Design the hold-down for a robot's 9.5 kg battery. The pack is 242 mm wide and stands in a trough whose side flanges form the datum plane; its top is 87.5 mm above them. The hold-down crosses the width and is fixed by one M5 screw each side, 139 mm from the centreline; the flanges end at 150 mm. A foam pad between it and the pack is 5 mm thick and should be pressed to 3.5 mm. A fuse box sits on top, on two M4 screws 98 mm apart across the width, which need threads. Bumps of 2 g upward leave a net lift of 93 N. The battery must come out with hand tools. The bay is ventilated and can be damp. One per robot, 100 a year.

Two screws and a flat-topped load suggest a hat-shaped strap. It is laser-cut from 3 mm S235 steel sheet, 40 mm wide, and folded four times with 3 mm inside radii, so it needs no tooling. It is zinc-plated after folding, against the damp.

The inside height is 91 mm: 87.5 mm of battery above the flanges plus 3.5 mm of squeezed foam. The legs stand 248 mm apart inside, 3 mm clear of the pack on each side. The feet reach out to 150 mm and carry the M5 clearance holes. Foot, trough flange and floor are 3 + 2 + 3 = 8 mm thick together, so the M5 screws must be 12 mm long to fill the nuts under the floor.

If the lift is spread over the top, bending is 93 x 0.248 / 8 = 2.9 N m. On a modulus of 60 mm³ that is about 48 MPa, against a yield near 235 MPa.

Stiffness, not strength, sets the sheet. A strap of 2 mm 5052 aluminium is strong enough but too limp. The same load bows its top by 5 x 93 x 248³ / (384 x 70000 x 26.7) = 9.9 mm on hinged ends, and still by over 3 mm with the help of the legs, while the pad is squeezed by only 1.5 mm, so the pad goes slack in the middle. The 3 mm steel is ten times as stiff: it bows by 5 x 93 x 248³ / (384 x 210000 x 90) = 1.0 mm on hinged ends, and by about a third of that with the legs. Even at 1.0 mm the pad keeps 0.5 mm of its squeeze. The price is weight: 0.45 kg, against 0.1 kg in aluminium.

Two M4 threads for the fuse box are tapped straight into the strap before plating, since 3 mm of steel gives them four turns. The box's 6 mm screws pass its 2 mm ears and stand 1 mm into the foam's 3.5 mm, so the pad has a 10 mm hole round each. The pack lies only 2.5 mm under their tips, and the screws must be no longer.

CAD program (CadQuery, mm):

```python
"""Battery strap."""

import cadquery as cq

SKIN = 2  # the trough's sheet
SKIN_R = 3
TUBE = 25
FRAME_Z = 200
FLOOR_T = 3
FLOOR = FRAME_Z + TUBE + FLOOR_T
BATTERY = (154, 242, 200)
BOX_Z = 112
BOX_FLANGE = 150
BOX_SCREW_Y = 139
PAD_T, PAD_SQUEEZE, STRAP_W = 5, 1.5, 40
STRAP_T = 3  # zinc-plated steel, stiff enough to keep the pad pressed
BATTERY_Z = BOX_Z + SKIN + PAD_T - PAD_SQUEEZE
EAR = 14  # mounting ears of the bought boxes
FUSE_BOX = (84, 38, 30)  # on the battery's strap
CLEAR = {2.5: 2.9, 3: 3.4, 4: 4.5, 5: 5.5, 6: 6.6, 8: 9, 10: 11}
SIDES = (1, -1)

STRAP_H = BATTERY_Z + BATTERY[2] + PAD_T - PAD_SQUEEZE - FLOOR - SKIN
STRAP_THREADS = [(0, side * (FUSE_BOX[0] + EAR) / 2) for side in SIDES]

half = BATTERY[1] / 2 + SKIN_R
hat = [(-BOX_FLANGE, 0), (-half, 0), (-half, STRAP_H), (half, STRAP_H), (half, 0), (BOX_FLANGE, 0)]
top = [
    (BOX_FLANGE, STRAP_T),
    (half + STRAP_T, STRAP_T),
    (half + STRAP_T, STRAP_H + STRAP_T),
    (-half - STRAP_T, STRAP_H + STRAP_T),
    (-half - STRAP_T, STRAP_T),
    (-BOX_FLANGE, STRAP_T),
]
strap = cq.Workplane("YZ").polyline(hat + top).close().extrude(STRAP_W / 2, both=True)

# inside and outside of each bend
bends = [
    (half + STRAP_T, STRAP_T, SKIN_R),
    (half, 0, SKIN_R + STRAP_T),
    (half, STRAP_H, SKIN_R),
    (half + STRAP_T, STRAP_H + STRAP_T, SKIN_R + STRAP_T),
]
for side in SIDES:
    for y, z, radius in bends:
        strap = strap.edges(cq.selectors.NearestToPointSelector((0, side * y, z))).fillet(radius)

strap = (
    strap.faces(">Z")
    .workplane(origin=(0, 0, 0))
    .pushPoints([(0, side * BOX_SCREW_Y) for side in SIDES])
    .hole(CLEAR[5])
    .faces(">Z")
    .workplane(origin=(0, 0, 0))
    .pushPoints(STRAP_THREADS)
    .hole(4)  # M4
)

result = strap
```
